In a rover's wheel with a motor inside, this part is both rim and rotor. Positions run outward along the axle from the tyre's middle. A solid tyre needs a seat 154 mm across from −22.5 to 22.5 mm, with a flange up to 162 mm. Inside go a magnet ring, 138 mm across, from −13 to 15 mm, and a 28 × 8 mm bearing from 21 mm. Three 4 mm pins on a 19 mm radius drive a brake disc with 5 Nm. A cover with six M4 screws on a 73 mm radius closes the inner end and takes all side thrust; a trim disc with six M3 screws on 43 mm radius sits at 25 mm. The bearing carries 470 N, the motor 14 Nm. Mud and rain; twelve a year.

The magnets run close to the stator, so rim, magnet seat and bearing seat must share one axis. I turn all three in one chucking from 6061-T6, then mill and drill the rest and powder-coat the outside.

The bearing seat is 0.02 mm under size for a press fit and blind, with 1.4 mm of metal beyond its relief, so no water reaches the bearing through the hub. The six M3 holes go right through the floor into the motor, so the trim disc's screws are set in silicone sealant. The cover takes the side thrust, so the floor carries only radial load and can be 4 mm thick, and 2 mm in a ring-shaped recess.

The first 13.5 mm of the rim stays 8 mm thick, because the M4 threads are 9 mm deep in holes drilled 11 mm. Beyond it, two grooves under the tyre leave 2.5 mm over the magnets and save about 190 g a wheel. The tyre rests on the lands between and beside them. The hub boss is hollowed around the bearing, but keeps 10 mm where the brake's pins are reamed 6.4 mm deep.

The model, in build123d:

```python
"""Rotor shell."""

from math import cos, hypot, radians, sin, tan
from build123d import *

TAP_DRILL = {3: 2.5, 4: 3.3, 5: 4.2, 6: 5, 8: 6.8}
KEY_D = 4
BORED_FIT = 0.02
BEARINGS = {"608": (8, 22, 7), "6001": (12, 28, 8), "6003": (17, 35, 10), "6805": (25, 37, 7)}
RIM_R, RIM_HALF, FLANGE_R, FLANGE_Z = 77, 22.5, 81, 25
SHELL_FLOOR, HUB_R, HUB_Z = 21, 34, 31
WELL_R, WELLS = 71.5, ((-9, 5), (7, 21))  # under the tyre
FLOOR_RECESS, HUB_RECESS = (50, 66, 2), (23, 31, 6)  # radii and depth
MAGNET_R = 69
MAGNET_Z = (-13, 15)
COVER_SCREW_R, COVER_THREAD, COVER_DRILL = 73, 9, 11
DISC_SCREW_R = 43
BRAKE_PIN_R = 19
BRAKE_PIN_DEPTH = 6.4
UP = (0, 0, 1)
ON_Z = (Align.CENTER, Align.CENTER, Align.MIN)


def polar(radius, angle):
    return radius * cos(radians(angle)), radius * sin(radians(angle))


def ring(radius, count, start=0, z=0):
    return [(*polar(radius, start + k * 360 / count), z) for k in range(count)]


def bosses(points, way, d, length, mode=Mode.ADD):
    with Locations(*[Plane(point, z_dir=way) for point in points]):
        Cylinder(d / 2, length, align=ON_Z, mode=mode)


def holes(points, way, d, depth):
    bosses(points, way, d, depth, Mode.SUBTRACT)


def drilled(points, way, d, depth):
    """Blind holes that end in the point of a 118 degree drill."""
    holes(points, way, d, depth)
    with Locations(*[Plane(Vector(point) + Vector(way) * depth, z_dir=way) for point in points]):
        Cone(d / 2, 0, d / 2 / tan(radians(59)), align=ON_Z, mode=Mode.SUBTRACT)


def tapped(points, way, size, thread, depth):
    drilled(points, way, TAP_DRILL[size], depth)
    holes(points, way, size, thread)


def reamed(points, way, d, depth, drill_beyond=0):
    """Blind seats for dowels."""
    drilled(points, way, d - 0.2, depth + drill_beyond)
    holes(points, way, d, depth)


def outline(plane, corners):
    """A polygon; a third number on a corner is its radius."""
    with BuildSketch(plane) as shape:
        with BuildLine():
            Polyline([corner[:2] for corner in corners], close=True)
        make_face()
        for x, y, *radius in corners:
            if radius:
                fillet(shape.vertices().sort_by_distance((x, y, 0))[0], radius[0])
    return shape.sketch


def turned(profile, mode=Mode.ADD):
    """A body of revolution about z from (radius, z) corners."""
    revolve(outline(Plane.XZ, profile), Axis.Z, mode=mode)


def tube_profile(bore, d, z0, z1):
    return [(bore / 2, z0), (d / 2, z0), (d / 2, z1), (bore / 2, z1)]


def recess(r0, r1, z0, z1):
    turned(tube_profile(2 * r0, 2 * r1, z0, z1), Mode.SUBTRACT)


def chamfered(corners):
    """A turned profile; a third number on a corner is its chamfer."""
    points = []
    for k, (r, z, *size) in enumerate(corners):
        for other in (corners[k - 1], corners[(k + 1) % len(corners)]) if size else ():
            step = size[0] / hypot(other[0] - r, other[1] - z)
            points.append((r + (other[0] - r) * step, z + (other[1] - z) * step))
        if not size:
            points.append((r, z))
    return points


OUTER_SEAT = SHELL_FLOOR + BEARINGS["6001"][2]
SHELL_OUTSIDE = [(RIM_R, -RIM_HALF, 0.5), (RIM_R, RIM_HALF), (FLANGE_R, RIM_HALF), (FLANGE_R, FLANGE_Z, 0.5), (HUB_R, FLANGE_Z), (HUB_R, HUB_Z, 1), (0, HUB_Z)]
SHELL_INSIDE = [(0, OUTER_SEAT + 0.6), (10.5, OUTER_SEAT + 0.6), (10.5, OUTER_SEAT), (14 - BORED_FIT / 2, OUTER_SEAT), (14 - BORED_FIT / 2, SHELL_FLOOR, 0.5),
                (MAGNET_R - 2, SHELL_FLOOR), (MAGNET_R - 2, MAGNET_Z[1]), (MAGNET_R, MAGNET_Z[1]), (MAGNET_R, -RIM_HALF, 0.5)]
SHELL_PROFILE = chamfered(SHELL_OUTSIDE + SHELL_INSIDE)

with BuildPart() as shell:
    turned(SHELL_PROFILE)
    for well in WELLS:
        recess(WELL_R, FLANGE_R, *well)
    recess(*FLOOR_RECESS[:2], FLANGE_Z - FLOOR_RECESS[2], FLANGE_Z)
    recess(*HUB_RECESS[:2], SHELL_FLOOR, SHELL_FLOOR + HUB_RECESS[2])
    reamed(ring(BRAKE_PIN_R, 3, 0, SHELL_FLOOR), UP, KEY_D, BRAKE_PIN_DEPTH, 0.8)
    tapped(ring(COVER_SCREW_R, 6, 0, -RIM_HALF), UP, 4, COVER_THREAD, COVER_DRILL)
    holes(ring(DISC_SCREW_R, 6, 0, SHELL_FLOOR), UP, 3, FLANGE_Z - SHELL_FLOOR)

result = shell.part
```
